- 20,000 a year, four in line on each servo motor shaft.
- Each core carries one row of six arc magnets and closes their magnetic circuit. The magnets span 54°, are 20 ±0.1 mm long with an inner radius of 10.2 mm, and are bonded on with 0.05 mm of glue.
- Datum: shaft axis and key.
- The shaft's seat is 12.03 mm across. Keys 3 mm wide stand up to 7.2 mm from the axis; each is 16 mm long and shared by two neighbouring cores.
- The poles of the front two cores must sit 10° from those of the rear two, although all keys are in line.
- Peak torque is 1 N m for each core, speed 9,000 rpm.
- Magnets must not slip round the core while the glue cures, and neighbouring rows must not push on each other.

Ribs, keyway and bore all run straight through, so the core is pressed from iron powder, sintered and sized. The magnets' field stands still in the rotor, which lets the core be solid.

- The keyway lies 5° off the middle of a pole. Turned end for end, the same core puts its poles 5° to the other side: 10° between the pairs from a single tool.
- Six ribs, 0.9 mm wide and 0.6 mm high, stand in the 6° gaps and place the magnets.
- The core is 20.3 mm across, which leaves the glue its 0.05 mm.
- At 20.2 mm long it covers the longest magnet with 0.1 mm to spare.
- The 12.015 mm bore presses on by 0.015 mm, and the key takes the torque. As sintered, the bore would scatter by some 0.03 mm and could come out loose, so sizing brings it to +0.011/0 mm. The keyway is 3.05 mm wide and reaches 7.4 mm from the axis, with 2.75 mm of iron beyond.
- Broken edges at both ends help it start on the shaft either way round.

The part in build123d (millimetres):

```python
"""Rotor core."""

from build123d import *

POLES = 6
MAGNET_L = 20
STAGGER = 10
MAGNET_PLAY = 0.2  # along the shaft, for magnets of +-0.1 and their glue
ROTOR_CORE_D, ROTOR_CORE_L, ROTOR_BORE = 20.3, MAGNET_L + MAGNET_PLAY, 12
POLE_RIB_W, POLE_RIB_H = 0.9, 0.6  # the magnets lie between ribs
CORE_KEYWAY_W, CORE_KEYWAY_TO, CORE_FIT = 3.05, 7.4, 0.015
POLE_ANGLES = [270 + STAGGER / 2 + 360 / POLES * k for k in range(POLES)]  # half the stagger off the keyway: the front cores go on turned round
ROTOR_FIT = 0.03


def half_section(*points, rounds=(), radius=0.8):
    """A profile of (radius, z) to revolve; the corners whose numbers are in rounds get the radius."""
    with BuildSketch(Plane.XZ) as section:
        with BuildLine():
            Polyline(*points, close=True)
        make_face()
        if rounds:
            fillet([section.vertices().sort_by_distance((*points[k], 0))[0] for k in rounds], radius)
    return section.sketch


def bored(outline, beyond=0):
    """The section to revolve and take out inside an outline; here, the broken edge at one end of the bore."""
    (r, mouth), floor = outline[0], outline[-1][1]
    start = [(0, mouth + beyond), (r, mouth + beyond)] if beyond else [(0, mouth)]
    return half_section(*start, *outline, (0, floor))


CORE_BORE, CORE_EDGE = ROTOR_BORE + ROTOR_FIT - CORE_FIT, 0.3


def core_outline():
    with BuildSketch() as outline:
        Circle(ROTOR_CORE_D / 2)
        with PolarLocations(ROTOR_CORE_D / 2, POLES, POLE_ANGLES[0] + 180 / POLES):
            RectangleRounded(2 * POLE_RIB_H, POLE_RIB_W, 0.25)
    return outline.sketch


def keyed_bore(d):
    with BuildSketch() as bore:
        Circle(d / 2)
        RectangleRounded(CORE_KEYWAY_W, CORE_KEYWAY_TO, 0.3, align=(Align.CENTER, Align.MAX))
    return bore.sketch


with BuildPart() as core:
    extrude(core_outline(), amount=ROTOR_CORE_L)
    extrude(keyed_bore(CORE_BORE), amount=ROTOR_CORE_L, mode=Mode.SUBTRACT)
    for face, way in ((0, 1), (ROTOR_CORE_L, -1)):
        revolve(bored([(CORE_BORE / 2 + CORE_EDGE, face), (CORE_BORE / 2 - CORE_EDGE, face + 2 * way * CORE_EDGE)]), Axis.Z, mode=Mode.SUBTRACT)

result = core.part
```
